A magnet rotor of about 3 kg is balanced to G2.5 in two planes. Its rear end has a rim to cut into; its front end needs something that serves the same purpose.

- Seat: the front end of the steel rotor core, 65.05 mm across and 4 mm long, ending at a 68 mm shoulder.
- Magnets start 0.1 mm behind that shoulder's plane and reach 76 mm diameter. They, and a cage that slides on from the front, are fitted before this part.
- Fixed parts of the winding leave a free diameter of 78 mm.
- Speed: 3,450 rpm at most. It must never loosen or touch anything.
- 6,000 a year.

All this part has to offer is metal at a large radius. Brass would give 8% more weight for the room, but steel C45 grows with the steel core, so its grip doesn't change with heat. It is turned from tube in one chucking and parted off.

The outside is 75 mm: inside the magnets' 76 mm, and 1.5 mm clear of the winding all round. The bore is 65 mm on a 65.05 mm seat. With tolerances that press is up to 0.08 mm, and stresses the ring by at most 0.08/65 x 210,000 = 260 MPa, which C45 bears. At full speed its radius grows by only 0.0002 mm, so it stays tight.

The section is 5 x 4 mm and the ring weighs 34 g. One gram cut away near the rim corrects about 35 g mm. Chamfers of 0.5 mm, inside and out, mark the side that goes on first.

The model, in OpenSCAD:

```openscad
// Balance ring.

$fn = 192;

LEAD = 0.5;                 // lead-in chamfer
RIM_D = 75;
RIM_L = 4;
BALANCE_SEAT = 65;

// Outside, then inside, each from the side that goes on first.
out = RIM_D / 2;
bore = BALANCE_SEAT / 2;
outside = [[out - LEAD, RIM_L], [out, RIM_L - LEAD], [out, 0]];
inside = [[bore + LEAD, RIM_L], [bore, RIM_L - LEAD], [bore, 0]];

module balance_ring() {
    rotate_extrude()
        polygon(concat(outside, [for (k = [2:-1:0]) inside[k]]));
}

balance_ring();
```
